The user lifts and presses this sleeve to work a 25 ml piston dispenser, and reads the dose on it. Depths are below the shoulder where the piston's seat lands.

- Seat: 55 mm outside, internal thread M49 × 1.5, 11 mm long, screwed on from above.
- Guard inside: 27 mm in diameter; the sleeve slides and turns on it. At rest a 33 mm collar on the guard begins at 139 mm. Calibration may lower the sleeve 1.5 mm more.
- A 35 mm stop ring passes inside.
- Dose stop: its centre travels from 41.9 mm (2.5 ml) to 126.5 mm (25 ml). Its guides run in a 5 mm slot, 6.5 mm above and 5 mm below centre.
- Toothed rail: 12 mm wide, flat face 19.3 mm from the axis, at least 1.5 mm thick at its middle. Lugs beyond both ends of the travel press into the slot and reach 23.3 mm from the axis; the lower one carries 30 N downward.
- Pointer tip: 12 mm left of the slot, 7 mm above the stop's centre. Marks every 0.5 ml, 1.88 mm apart.
- 121 °C steam; 20,000 a year.

The inside is settled by the rail. A bore of 20.9 mm radius at the foot leaves 1.6 mm behind the middle of the rail's flat face, and it widens 0.6° upward so that the long core can be drawn.

Only a 2 mm floor runs on the guard, with a 27.3 mm hole round its 27 mm. The sleeve ends 137 mm below the shoulder. That leaves 2 mm over the guard's collar, and 0.5 mm after full calibration.

The slot is 5 mm wide and 104 mm long, enough for the stop's guides and both lugs. Its lower end takes the 30 N on about 12 mm², or 2.5 MPa.

The outside is 48.4 mm in diameter, a comfortable grip, and flares below the seat. Forty-six ticks, 0.3 mm deep, have three lengths for half, whole and every fifth millilitre. Ticks alone would let a dose be misread by 5 ml, so the figures 5, 10, 15, 20 and 25 stand just above the outer ends of the longest ones, 3 mm high and 0.3 mm deep. Each digit is 1.3 mm wide seen along the mould's draw, which makes about 2 mm on the curved surface.

White PP is injection moulded. The front half of the mould forms the slot, ticks and figures together, so the scale cannot shift against the slot.

The part in build123d (millimetres):

```python
"""Sleeve. Heights run up from its lower end, so the shoulder under the seat is at z = 137; the slot faces +x."""

import math
from build123d import *

DRAFT = 0.6
SLOPE = math.tan(math.radians(DRAFT))
WALL = 2
PLAY = 0.3  # moulded running fits, on the diameter
BORE = 18.4
GUARD_D = 27
LEAST_ML = 2.5
MOST_ML = 25
STEP_ML = 0.5
PER_ML = 1000 / (math.pi / 4 * BORE**2)
SLEEVE_R = 24.2
SLEEVE_H = 137
SLEEVE_THREAD = 11
SLEEVE_BORE_R, THREAD_D = 20.9, 49
SLOT_W, SLOT_FROM, SLOT_TO = 5, 4, 108
SCALE_H, TICK_W, TICK_DEPTH, TICK_FROM, TICK_TO = 17.5, 0.6, 0.3, 12, (15.2, 17, 20.5)
FIGURE_H, FIGURE_W, FIGURE_PITCH, LINE_H, LINE_W = 3, 1.3, 1.7, 0.5, 0.3  # widths along the mould's draw; the curve widens them
# Corners of each digit's line, in widths and half heights
DIGITS = {"0": [(0, 0), (1, 0), (1, 2), (0, 2), (0, 0)], "1": [(1, 0), (1, 2)],
          "2": [(0, 2), (1, 2), (1, 1), (0, 1), (0, 0), (1, 0)], "5": [(1, 2), (0, 2), (0, 1), (1, 1), (1, 0), (0, 0)]}
SEAT_R = 27.5
STROKE = MOST_ML * PER_ML
TOOTH = STEP_ML * PER_ML
UP = (Align.CENTER, Align.CENTER, Align.MIN)


def outline(points, on=Plane.XY):
    """A face through (x, y) or (x, y, corner radius) points."""
    clockwise = sum((b[0] - a[0]) * (b[1] + a[1]) for a, b in zip(points, (*points[1:], points[0]))) > 0
    with BuildSketch(on) as sketch:
        Polygon(*[p[:2] for p in points[::-1 if clockwise else 1]], align=None)
        for x, y, *radius in points:
            if radius:
                fillet(sketch.vertices().sort_by_distance((x, y, 0))[0], *radius)
    return sketch.sketch


def spin(*points, on=Plane.XZ, mode=Mode.ADD):
    """Revolves an outline of (radius, height) points."""
    return revolve(outline(points, on), Axis(on.origin, on.y_dir), mode=mode)


def sleeve_bore(z):
    return SLEEVE_BORE_R + z * SLOPE


def figure(digit, y, z):
    """Bars along x that form a digit, from its lower left corner as the user sees it."""
    across, up = FIGURE_W - LINE_W, (FIGURE_H - LINE_H) / 2
    for (y0, z0), (y1, z1) in zip(DIGITS[digit], DIGITS[digit][1:]):
        with Locations((0, y + min(y0, y1) * across, z + min(z0, z1) * up)):
            Box(SLEEVE_R, abs(y1 - y0) * across + LINE_W, abs(z1 - z0) * up + LINE_H, align=(Align.MIN, Align.MIN, Align.MIN))


top, guide = SLEEVE_H + SLEEVE_THREAD, (GUARD_D + PLAY) / 2
with BuildPart() as marks:
    for n in range(round(LEAST_ML / STEP_ML), round(MOST_ML / STEP_ML) + 1):
        with Locations((0, -TICK_FROM, SCALE_H + STROKE - n * TOOTH)):
            Box(SLEEVE_R, TICK_TO[(n % 2 == 0) + (n % 10 == 0)] - TICK_FROM, TICK_W, align=(Align.MIN, Align.MAX, Align.CENTER))
        # Every fifth millilitre has its figure, beyond the ends of the shorter ticks
        if n % 10 == 0:
            for place, digit in enumerate(str(round(n * STEP_ML))):
                figure(digit, place * FIGURE_PITCH - TICK_TO[2], SCALE_H + STROKE - n * TOOTH + TICK_W / 2 + 0.5)
    Cylinder(SLEEVE_R - TICK_DEPTH, top, align=UP, mode=Mode.SUBTRACT)
with BuildPart() as part:
    spin((guide, 0), (SLEEVE_R, 0, 1.5), (SLEEVE_R, SLEEVE_H - 3.5, 2), (SEAT_R - 0.2, SLEEVE_H - 1.2), (SEAT_R - 0.2, SLEEVE_H), (THREAD_D / 2, SLEEVE_H), (THREAD_D / 2, top - 0.6),
         (THREAD_D / 2 - 0.6, top), (sleeve_bore(top), top), (sleeve_bore(WALL), WALL), (guide, WALL))
    with Locations((SLEEVE_BORE_R - 1, 0, SLOT_FROM)):
        Box(SLEEVE_R, SLOT_W, SLOT_TO - SLOT_FROM, align=(Align.MIN, Align.CENTER, Align.MIN), mode=Mode.SUBTRACT)
    add(marks.part, mode=Mode.SUBTRACT)

result = part.part
```
